This link joins a robot's upper arm to its forearm and houses the forearm's roll drive. Origin: middle of the elbow axis; x forward, y left, z up. It turns in a fork with a 114 mm gap, on a 70 × 90 × 10 bearing with a 5 mm seal on the left and a 50 × 65 × 7 bearing with a 68 × 8 seal on the right. The elbow gear bolts on at y = 44 with eight M6 on a 30 mm circle and brings up to 140 N m. The roll axis lies at z = 35: its reducer bolts to a face at x = 77 with six M4 on a 45 mm circle, and the forearm begins at x = 97. A motor, 40 mm square and 92 mm long, lies parallel at y = 7, z = −12, ending at x = −42. The elbow gear's input shaft ends in an 8 × 16 × 5 bearing in this link. A hose holder sits on top at z = 88, with two M5 at x = 87, y = ±38. To set the zeros, a 4 mm gauge pin enters the link's right side, and another lies in a notch across its front face and the forearm's rear. Hall air is wet and dusty. Yearly need: 400.

Motor, belt and wires must go inside, so the link is a closed shell with one large opening. At 400 a year a cored sand casting in A356 gives that room without cutting it from solid. Walls are about 5 mm, and the wall behind the reducer 8 mm. Two places are much heavier as cast: the disc under the elbow gear, 22.5 mm thick, and the corners round the reducer, nearly 30 mm. The foundry must feed or chill both, or they shrink porous.

The opening is at the rear, on a face that leans forward by 18° and lies 56 mm from the elbow axis. That leaves at least 14 mm behind the motor, and motor, belt and reducer screws are all reached from there. Its rim is 7.5 mm wide for a gasket.

The mould parts at y = 0, with 1.5° of draft, and the machined faces carry about 2 mm of stock. The hose holder's seat has a cast pad for this: without it, the crowned top leaves only about 0.1 mm at the two screws, and 8 mm in front of them lies about 0.4 mm below the finished face. The pad reaches from x = 78 to the front and out to y = ±46, where it is at z = 90; from there it rises with the draft to z = 91.2 at the parting. The seat is milled from x = 76, so that the pad's drafted rear edge leaves no ridge behind the holder. The side rings finish at ±55.5 mm, 1.5 mm clear of each cheek. The front face ends at x = 96, which leaves 1 mm to the forearm; a seat there takes a 94 mm lip seal.

The model, in CadQuery:

```python
"""Elbow housing. J3 is the elbow axis, J4 the forearm's roll axis."""

import math
import cadquery as cq

ELBOW_OFFSET = 35
CENTRE = (0, 0)
FRONT = cq.Vector(1, 0, 0)
LEFT = cq.Vector(0, 1, 0)
RIGHT = cq.Vector(0, -1, 0)
UP = cq.Vector(0, 0, 1)


def polar(centre, r, angle):
    return (centre[0] + r * math.cos(math.radians(angle)), centre[1] + r * math.sin(math.radians(angle)))


def ring(pcd, n, start=0, centre=CENTRE):
    return [polar(centre, pcd / 2, start + k * 360 / n) for k in range(n)]


def grid(us, vs):
    return [(u, v) for u in us for v in vs]


def shifted(spots, centre):
    """Spots or circles, moved to centre."""
    return [(s[0] + centre[0], s[1] + centre[1], *s[2:]) for s in spots]


def box(u0, u1, v0, v1, r):
    """The corner circles of a rounded rectangle."""
    return [(u1 - r, v0 + r, r), (u1 - r, v1 - r, r), (u0 + r, v1 - r, r), (u0 + r, v0 + r, r)]


def grown(circles, by):
    return [(u, v, r + by) for u, v, r in circles]


DRAFT = 1.5
STOCK = 2
LEAD_IN = 0.5
PITCH = {2: 0.4, 2.5: 0.45, 3: 0.5, 4: 0.7, 5: 0.8, 6: 1, 8: 1.25}
CLEAR = {2.5: 2.9, 3: 3.4, 4: 4.5, 5: 5.5, 6: 6.6, 8: 8.5}
PIN_D = 4


def seat_d(outer_d):
    """A steel ring stays tight in this bore of aluminium up to 70 C. The inner rings of the joints' bearings slide on."""
    return round(0.9995 * outer_d, 2)


G3_BOSS_D, G3_BORE, G3_BOSS_M, G3_BOSS_HOLES = 40, 20, 6, ring(30, 8)
G3_Y = 44
J3_BEARING_D, J3_BEARING_WIDTH = 90, 10  # bearings and shaft seals: outer diameter and width
TAIL_BEARING_D, TAIL_BEARING_WIDTH = 16, 5
J3_SEAL_WIDTH = 5
J3_TAIL_Y = G3_Y + 2.5
R4_OUT_D, R4_FLANGE_D, R4_OUT_M, R4_OUT_HOLES = 54, 84, 4, ring(45, 6)
ROLL_AXIS = (0, ELBOW_OFFSET)
T3_BEARING_D, T3_BEARING_WIDTH = 65, 7
T3_SEAL_D, T3_SEAL_WIDTH = 68, 8
J3_ZERO = [polar(CENTRE, 42, 90)]
ELBOW_FRONT, ELBOW_HALF, ELBOW_RING = 96, 55.5, 52
J3_BEARING_Y = ELBOW_HALF - J3_SEAL_WIDTH - J3_BEARING_WIDTH
ELBOW_ROWS = [(-90, 54, -54, 92), (40, 54, -54, 92), (66, 54, -41, 91), (ELBOW_FRONT + 5, 51, -16, 89)]  # x, half width, bottom, top
ELBOW_SLANT, ELBOW_BACK = 18, 56  # the rear face leans forward, and lies so far from J3
ROLL_WALL, ROLL_FACE = 69, 77  # the wall that carries the J4 reducer
ROLL_PILLARS = [(-30, 12), (28, 24), (0, 68)]
J4_ZERO = [(0, -55.5 + 3, PIN_D / 2), (0, -55.5 - 3, PIN_D / 2)]
ELBOW_COVER_SCREWS = grid((-44, 44), (-65, 68))
ELBOW_LIP = 7.5  # the width of the sealing faces of housing and cover
HOLDER_X, HOLDER_Z = 87, 88
HOLDER_SCREWS, SPARE_HOLES = [(HOLDER_X, -38), (HOLDER_X, 38)], [(58, -10), (58, 10)]


# A site is its origin, its directions u and v, and the way out of the material.
def at_x(x, way):
    return cq.Vector(x, 0, 0), LEFT, UP, cq.Vector(way, 0, 0)


def at_y(y, way=None):
    return cq.Vector(0, y, 0), FRONT, UP, cq.Vector(0, way or math.copysign(1, y), 0)


def at_z(z, way=1):
    return cq.Vector(0, 0, z), FRONT, LEFT, cq.Vector(0, 0, way)


def elbow_back(off=0):
    x, z = polar(CENTRE, 1, 180 - ELBOW_SLANT)
    return cq.Vector(x, 0, z) * (ELBOW_BACK + off), RIGHT, cq.Vector(z, 0, -x), cq.Vector(x, 0, z)


def point(site, spot, off=0):
    origin, u, v, out = site
    return origin + u * spot[0] + v * spot[1] + out * off


def place(site, spot=CENTRE, off=0, angle=0):
    """The place at a spot, with z out of the site and x at that angle on it."""
    _, u, v, out = site
    a, b = polar(CENTRE, 1, angle)
    return cq.Location(cq.Plane(point(site, spot, off), u * a + v * b, out))


def tangents(circles):
    """For each circle of an outline (anticlockwise), the angles at which the outline meets and leaves it."""
    leave = []
    for (u0, v0, r0), (u1, v1, r1) in zip(circles, circles[1:] + circles[:1]):
        leave.append(math.degrees(math.atan2(v1 - v0, u1 - u0) - math.acos((r0 - r1) / math.hypot(u1 - u0, v1 - v0))))
    return [(a, a + (b - a) % 360) for a, b in zip(leave[-1:] + leave, leave)]


def hull(work, circles):
    """The outline of arcs and straight lines round circles (u, v, r), drawn on a workplane."""
    arcs = [[polar(c, c[2], t) for t in (a, (a + b) / 2, b)] for c, (a, b) in zip(circles, tangents(circles))]
    work = work.moveTo(*arcs[0][0]).threePointArc(arcs[0][1], arcs[0][2])
    for start, middle, end in arcs[1:]:
        work = work.lineTo(*start).threePointArc(middle, end)
    return work.close()


def cornered(*corners):
    """The circles that round the corners (u, v, r) of a convex polygon, anticlockwise."""
    circles = []
    for before, (u, v, r), after in zip(corners[-1:] + corners, corners, corners[1:] + corners[:1]):
        a, b = math.atan2(v - before[1], u - before[0]), math.atan2(after[1] - v, after[0] - u)
        turn = (b - a) % math.tau
        circles.append((*polar((u, v), r / math.cos(turn / 2), math.degrees(a + turn / 2) + 90), r))
    return circles


def across(rows):
    """A solid through outlines (y, circles) that lie in planes of x and z."""
    return cq.Solid.makeLoft([hull(cq.Workplane("XZ", origin=(0, y, 0)), circles).val() for y, circles in rows], True)


def slope(run):
    return run * math.tan(math.radians(DRAFT))


def drafted(circles, half):
    """A slab with that outline at y = +-half, which swells by the draft toward the parting at y = 0."""
    return across([(-half, circles), (0, grown(circles, slope(half))), (half, circles)])


def peg(site, spot, r, length):
    """A round body whose axis lies in the parting; its ends are drafted. It reaches length behind the site."""
    body = (
        cq.Workplane("XZ", origin=(0, r + 1, 0))
        .polyline([(-r - 1, -length), (0, -length - slope(r + 1)), (r + 1, -length), (r + 1, 0), (0, slope(r + 1)), (-r - 1, 0)])
        .close()
        .extrude(2 * (r + 1))
        .intersect(cq.Workplane("XY").cylinder(2 * (length + r), r))
    )
    return cq.Workplane(obj=body.val().moved(place(site, spot)))


def boss(spot, r, y0, y1):
    """A drafted boss along y, of radius r at its free end y1."""
    length = abs(y1 - y0)
    return cq.Solid.makeCone(r + slope(length), r, length).moved(place(at_y(y0, math.copysign(1, y1 - y0)), spot, angle=90))


def barrel_section(half, low, high, r=7, bulge=2.5):
    """A rounded rectangle with crowned sides; top and bottom keep their draft up to the middle."""
    h, a, b, mid = half - bulge, low + bulge, high - bulge, (low + high) / 2
    outline = (
        cq.Workplane("XY")
        .moveTo(0, low)
        .threePointArc((h / 2, low + 0.37 * bulge), (h, a))
        .threePointArc((half, mid), (h, b))
        .threePointArc((h / 2, high - 0.37 * bulge), (0, high))
        .threePointArc((-h / 2, high - 0.37 * bulge), (-h, b))
        .threePointArc((-half, mid), (-h, a))
        .threePointArc((-h / 2, low + 0.37 * bulge), (0, low))
        .close()
    )
    face = cq.Face.makeFromWires(outline.val())
    return face.fillet2D(r, [v for v in face.Vertices() if abs(v.Center().x) > 1]).outerWire()


def elbow_shell(wall=0):
    return cq.Solid.makeLoft(
        [
            barrel_section(half - wall, low + 1.2 * wall, high - wall).moved(cq.Location(cq.Plane.named("YZ", origin=(x, 0, 0))))
            for x, half, low, high in ELBOW_ROWS
        ],
        True,
    )


def behind_elbow(off, v):
    p = point(elbow_back(off), (0, v))
    return (p.x, p.z, 2)


def elbow_outer():
    return (
        cq.Workplane(obj=elbow_shell())
        .union(drafted(box(HOLDER_X - 9, ELBOW_FRONT + 3, 80, HOLDER_Z + STOCK, 1), 46))  # the pad gives the hose holder's seat its stock
        .intersect(drafted(cornered((ELBOW_FRONT + 1, -70, 2), (ELBOW_FRONT + 1, 110, 2), behind_elbow(1.6, 100), behind_elbow(1.6, -95)), 56))
        .union(boss(CENTRE, ELBOW_RING - 1, 30, ELBOW_HALF + STOCK))
        .union(boss(CENTRE, ELBOW_RING - 1, -30, -ELBOW_HALF - STOCK))
    )


def elbow_cores(outer):
    inside = cornered((ROLL_WALL - 1.6, -70, 2), (ROLL_WALL - 1.6, 110, 2), behind_elbow(5, 100), behind_elbow(5, -95))
    behind = cornered(behind_elbow(-4, -95), behind_elbow(-4, 100), behind_elbow(8, 100), behind_elbow(8, -95))
    rim = cq.Workplane(obj=across([(y, behind) for y in (-60, 60)])).cut(elbow_shell(ELBOW_LIP))
    screw_bosses = [
        cq.Solid.makeCone(6.2, 8.4, 22).moved(place(elbow_back(-16), s, angle=math.degrees(math.atan2(s[1], s[0]))))
        for s in ELBOW_COVER_SCREWS
    ]
    joint_bosses = [boss(CENTRE, 49.5, 56, 35), boss(CENTRE, 38, -56, -38), boss(J3_ZERO[0], 6, -56, -46)]
    opening = drafted(cornered(behind_elbow(-3, -80), behind_elbow(-3, 84), behind_elbow(26, 84), behind_elbow(26, -80)), 58)
    return (
        cq.Workplane(obj=elbow_shell(5))
        .intersect(across([(y, inside) for y in (-60, 60)]))
        .cut(rim)
        .cut(cq.Workplane().newObject(screw_bosses))
        .cut(cq.Workplane().newObject(joint_bosses))
        .cut(across([(y, box(50, 80, 78, 100, 3)) for y in (-18, 18)]))
        .union(boss(CENTRE, 29, -34, -76))
        .union(cq.Workplane(obj=opening).cut(outer))
        .union(peg(at_x(ELBOW_FRONT + 22, 1), ROLL_AXIS, 38, 37))
        .union(peg(at_x(ELBOW_FRONT, 1), ROLL_AXIS, 15, 35))
    )


def rod(site, spot, d, low, high):
    return cq.Solid.makeCylinder(d / 2, high - low).moved(place(site, spot, low, 33))


def flat(site, outline, height):
    """All that stands on the site within the outline is taken off."""
    origin, u, v, out = site
    normal = u.cross(v)
    return hull(cq.Workplane(cq.Plane(origin, u, normal)), outline).extrude(height * out.dot(normal))


def bore(site, spot, d, depth, fit=False):
    """A bore; one that takes a fit has a lead-in."""
    solids = [rod(site, spot, d, -depth, 0)]
    if fit:
        solids.append(cq.Solid.makeCone(d / 2 - 0.2, d / 2 + LEAD_IN, LEAD_IN + 0.2).moved(place(site, spot, -LEAD_IN - 0.2, 33)))
    return cq.Workplane().newObject(solids)


def groove(site, spot, d, outer_d, height):
    return cq.Workplane(obj=rod(site, spot, outer_d, 0, height)).cut(rod(site, spot, d, 0, height))


def drill(site, spots, d, depth):
    return cq.Workplane().newObject([rod(site, s, d, -depth, 0) for s in spots])


def sink(site, spots, d, height):
    """Counterbores and spot faces; the site is their floor."""
    return cq.Workplane().newObject([rod(site, s, d, 0, height) for s in spots])


def tap(site, spots, d, depth, through=False):
    """Threads, with their drilled holes going deeper where they are blind."""
    solids = [rod(site, s, d, -depth, 0) for s in spots]
    if not through:
        core_d = round(d - PITCH[d], 1)
        solids += [rod(site, s, core_d, -depth - 2 * PITCH[d], -depth) for s in spots]
    return cq.Workplane().newObject(solids)


ELBOW_CUTS = [
    # front face
    flat(at_x(ELBOW_FRONT, 1), box(-55, 55, -25, 93, 1), 4),
    # seal seat
    bore(at_x(ELBOW_FRONT, 1), ROLL_AXIS, R4_FLANGE_D + 10, 5, True),
    # room of the J4 reducer
    bore(at_x(ELBOW_FRONT - 5, 1), ROLL_AXIS, R4_FLANGE_D + 3, 12),
    # pilot of the J4 reducer
    bore(at_x(ROLL_FACE + 2, 1), ROLL_AXIS, R4_OUT_D, 2, True),
    # way of the input shaft
    bore(at_x(ROLL_FACE, 1), ROLL_AXIS, 35, 10),
    # J4 output screws
    drill(at_x(ROLL_FACE, 1), shifted(R4_OUT_HOLES, ROLL_AXIS), CLEAR[R4_OUT_M], 9),
    # pillars
    tap(at_x(ROLL_FACE + 2, 1), ROLL_PILLARS, 4, 12, True),
    # zero notch
    flat(at_x(ELBOW_FRONT - 4, 1), shifted(J4_ZERO, ROLL_AXIS), 4),
    # rear face
    flat(elbow_back(), box(-58, 58, -82, 86, 1), 4),
    # cover screws
    tap(elbow_back(), ELBOW_COVER_SCREWS, 4, 7.5),
    # faces of the J4 output screws and pillars
    sink(at_x(ROLL_WALL, -1), [*shifted(R4_OUT_HOLES, ROLL_AXIS), *ROLL_PILLARS], 13, 2),
    # side rings
    *(flat(at_y(side * ELBOW_HALF), box(-54, 54, -54, 54, 1), 4) for side in (1, -1)),
    # seat of the seal
    bore(at_y(ELBOW_HALF), CENTRE, seat_d(J3_BEARING_D), ELBOW_HALF - J3_TAIL_Y, True),
    # pilot of the flexspline
    groove(at_y(G3_Y), CENTRE, G3_BORE - 0.03, 70, J3_TAIL_Y - G3_Y),
    # seat of the bearing
    groove(at_y(J3_BEARING_Y), CENTRE, G3_BOSS_D + 2, seat_d(J3_BEARING_D), J3_TAIL_Y - J3_BEARING_Y),
    # relief of its inner ring
    groove(at_y(J3_BEARING_Y - 0.8), CENTRE, G3_BOSS_D + 8, 85, 0.8),
    # seat of the tail bearing
    bore(at_y(J3_TAIL_Y), CENTRE, TAIL_BEARING_D + 0.02, TAIL_BEARING_WIDTH + 0.2, True),
    # relief of the shaft's end
    bore(at_y(J3_TAIL_Y - TAIL_BEARING_WIDTH - 0.2), CENTRE, 13, 1),
    # flexspline screws
    tap(at_y(G3_Y), G3_BOSS_HOLES, G3_BOSS_M, 9.5, True),
    # the right side: the seal lies outside the bearing
    bore(at_y(-ELBOW_HALF), CENTRE, T3_SEAL_D, T3_SEAL_WIDTH, True),
    bore(at_y(T3_SEAL_WIDTH - ELBOW_HALF), CENTRE, seat_d(T3_BEARING_D), T3_BEARING_WIDTH, True),
    # gauge hole
    drill(at_y(-ELBOW_HALF), J3_ZERO, PIN_D, 5),
    # seat of the hose holder
    flat(at_z(HOLDER_Z), box(HOLDER_X - 11, HOLDER_X + 13, -66, 66, 10), 4),  # takes the pad's rear edge too
    # hose holder screws
    tap(at_z(HOLDER_Z), HOLDER_SCREWS, 5, 10),
    # faces of the equipment holes
    sink(at_z(90), SPARE_HOLES, 9, 3),
    # equipment holes
    tap(at_z(90), SPARE_HOLES, 4, 7.5),
]

outer = elbow_outer()
piece = outer.cut(elbow_cores(outer), clean=False)
for cut in ELBOW_CUTS:
    piece = piece.cut(cut, clean=False)

result = piece
```
